Design the belly hatch that carries a survey aircraft's camera. Dealers take it off with hand tools, and the camera comes away with it. Volume: 300 a year.

The belly is 1 mm ABS, gently curved. A flange behind the opening holds eight M4 nuts at (x, y) = (±87, 159), (±97, 179), (±97, 490) and (±87, 510) mm, x from the centre line toward the left wing, y aft.

A cradle for the camera is bonded to the hatch's inner face along x = ±86, from y = 174 to 495. With the camera it brings 1 kg, at up to 4 g in flight and 21 g forward when the parachute opens. Between the cradle's two sides, a 10 mm high ABS batten is bonded across the hatch at y = 440.

Two things pass through. The camera's collar, 86 mm across at (0, 274), sways on soft mounts, and cooling air must escape round it. A fixed 24 mm tube stands at (58, 383). Surfaces reach 55 °C.

The hatch must match a curved belly and grow with it in the sun, so it is formed from the same ABS, then drilled, routed and painted. Sheet of 1.5 mm comes out at 1.4. It sits 0.3 mm proud of the belly.

The outline runs straight from screw to screw, with a 5.5 mm radius ear round each. That keeps plastic round the 4.7 mm holes without widening the whole opening. Eight M4 screws share 1 × 9.81 × 21 = 206 N, about 26 N each. The sheet itself is not asked to span the length of the opening; the bonded cradle does that. Across, it spans the 170 mm between the cradle's sides, and the batten stiffens it behind the tube.

The collar's hole is 91 mm across. Its 2.5 mm gap leaves room to sway in flight and is also an air outlet; at 21 g the collar hits the edge, since 0.8 kg on mounts of 12 N/mm would move 0.8 × 9.81 × 21 / 12 = 14 mm. The hole for the tube is 27 mm, so the hatch drops over it with 1.5 mm all round.

CAD program (CadQuery, mm):

```python
"""Camera hatch."""

import math
import cadquery as cq

SEAM = 335
LEADING = [(0, -35), (100, -27), (200, -9), (335, 32), (450, 86), (600, 158), (800, 249), (1000, 337), (1200, 425), (1280, 465),
           (1360, 516), (1440, 580), (1520, 648), (1560, 685), (1582, 715), (1594, 745), (1600, 780)]
TRAILING = [(0, 841), (100, 835), (200, 811), (335, 753), (460, 676), (545, 624), (600, 602), (665, 594), (760, 606), (860, 630),
            (1032, 684), (1270, 770), (1510, 856), (1560, 874), (1582, 881), (1594, 878), (1600, 866)]
CROWN = [(0, 72), (150, 68), (335, 56), (600, 38), (800, 28), (1032, 21.6), (1150, 21), (1270, 19.8), (1350, 18.6), (1430, 16.6),
         (1510, 14), (1560, 10), (1585, 6), (1600, 1.8)]
BELLY = [(0, 33), (150, 31), (335, 24), (600, 15), (1032, 9), (1510, 5.4), (1560, 4.2), (1585, 2.9), (1600, 1.2)]
AIRFOIL = {1: (1.0, 1.0, 0.3), -1: (1.25, 0.55, 1.8)}  # fullness at nose, middle and tail, above (1) and below (-1); the tail is reflexed, which trims the wing
CENTRE_SKIN, PANEL_SKIN = 1.0, 0.8
TAIL_LAND = 0.35  # each skin is thinned by this much at the trailing edge, which gives the bond a land
GLUE = 0.1
HATCHES = {"left": (141, 298, 113, 420), "right": (-298, -141, 113, 420), "camera": (-97, 97, 159, 510)}  # x0, x1, y0, y1
HATCH_CORNER = (10, 20)
HATCH_EAR = 5.5
HATCH_HOLE = 4.7
HATCH_PROUD = 0.3
STUD_Y = 383
KEY_AT = (58, STUD_Y)
KEY_D = 20
WELL_WALL = 2
WELL_PLAY = 1.5
BALL_Y = 274
COLLAR_R = 43


def along(rows, x):
    """The value at span station x, on a smooth curve through the rows."""
    def slope(i):
        if i == 0:
            return 0
        before = rows[i][0] - rows[i - 1][0]
        rate = (rows[i][1] - rows[i - 1][1]) / before
        if i == len(rows) - 1:
            return 1.2 * rate
        after = rows[i + 1][0] - rows[i][0]
        return (rate * after + (rows[i + 1][1] - rows[i][1]) / after * before) / (before + after)

    k = min(sum(row[0] <= abs(x) for row in rows), len(rows) - 1) - 1
    (x0, a), (x1, b) = rows[k], rows[k + 1]
    step, t = x1 - x0, (abs(x) - x0) / (x1 - x0)
    return (1 + 2 * t) * (1 - t) ** 2 * a + t * t * (3 - 2 * t) * b + step * t * (1 - t) * ((1 - t) * slope(k) - t * slope(k + 1))


def spread(a, b, count):
    return [a + (b - a) * k / count for k in range(count + 1)]


def airfoil(s, side):
    nose, middle, tail = AIRFOIL[side]
    return math.sqrt(s) * (1 - s) * (nose * (1 - s) ** 2 + 2 * middle * s * (1 - s) + tail * s * s)


AIRFOIL_PEAK = {side: max((airfoil(s, side), s) for s in spread(0, 1, 200)) for side in AIRFOIL}


def wall_at(x):
    return CENTRE_SKIN if abs(x) < SEAM else PANEL_SKIN


def chord_ends(x, inset=0):
    """Leading and trailing y at x, inside a skin that is inset thick."""
    lean = math.hypot(1, along(LEADING, abs(x) + 0.5) - along(LEADING, abs(x) - 0.5))
    return along(LEADING, x) + inset * lean, along(TRAILING, x)


def rise(x, s, side, wall, inner):
    """z of the skin at the share s of the chord."""
    peak, peak_at = AIRFOIL_PEAK[side]
    share = airfoil(s, side) / peak
    skin = 0 if inner else wall * (share if s < peak_at else 1)
    return side * ((along(CROWN if side > 0 else BELLY, x) - wall) * share - TAIL_LAND * s ** 8 + skin)


def skin_z(x, y, side, inner=False):
    front, back = chord_ends(x, wall_at(x) * inner)
    return rise(x, min(max((y - front) / (back - front), 0), 1), side, wall_at(x), inner)


def layer(x0, x1, y0, y1, low, high):
    """The solid between two surfaces, each given as z(x, y)."""
    sections, steps = [], spread(0, 1, 8)
    for x in spread(x0, x1, 8):
        a, b = (cq.Edge.makeSpline([cq.Vector(x, y, z(x, y)) for y in spread(y0, y1, 8)], parameters=steps) for z in (low, high))
        sections.append(cq.Wire.assembleEdges([
            a,
            cq.Edge.makeLine(a.endPoint(), b.endPoint()),
            b,
            cq.Edge.makeLine(b.startPoint(), a.startPoint()),
        ]))
    return cq.Solid.makeLoft(sections)


def outside(side, by=0.0):
    return lambda x, y: skin_z(x, y, side) + side * by


def inside(side, by=0.0):
    return lambda x, y: skin_z(x, y, side, True) - side * by


def hatch_screws(name):
    x0, x1, y0, y1 = HATCHES[name]
    dx, dy = HATCH_CORNER
    return [(x0 + dx, y0), (x1 - dx, y0), (x1, y0 + dy), (x1, y1 - dy), (x1 - dx, y1), (x0 + dx, y1), (x0, y1 - dy), (x0, y0 + dy)]


def hatch_layer(name, low, high):
    x0, x1, y0, y1 = HATCHES[name]
    return layer(x0 - 14, x1 + 14, y0 - 14, y1 + 14, low, high)


def trimmed(solid, outline):
    """What lies of a solid under an outline."""
    return cq.Workplane("XY").placeSketch(outline).extrude(-150).intersect(cq.Workplane(obj=solid))


def hatch_blank(name):
    """The hatch's outline and holes, seen from above."""
    screws = hatch_screws(name)
    outline = (
        cq.Sketch()
        .polygon(screws + screws[:1])
        .push(screws)
        .circle(HATCH_EAR)
        .circle(HATCH_HOLE / 2, mode="s")
        .reset()
    )
    if name == "camera":
        outline = (
            outline
            .push([(0, BALL_Y)])
            .circle(COLLAR_R + 2.5, mode="s")
            .reset()
            .push([KEY_AT])
            .circle(KEY_D / 2 + WELL_WALL + WELL_PLAY, mode="s")
            .reset()
        )
    return outline.clean()


def hatch(name):
    return trimmed(hatch_layer(name, outside(-1, HATCH_PROUD), inside(-1, GLUE)), hatch_blank(name))


result = hatch("camera")
```
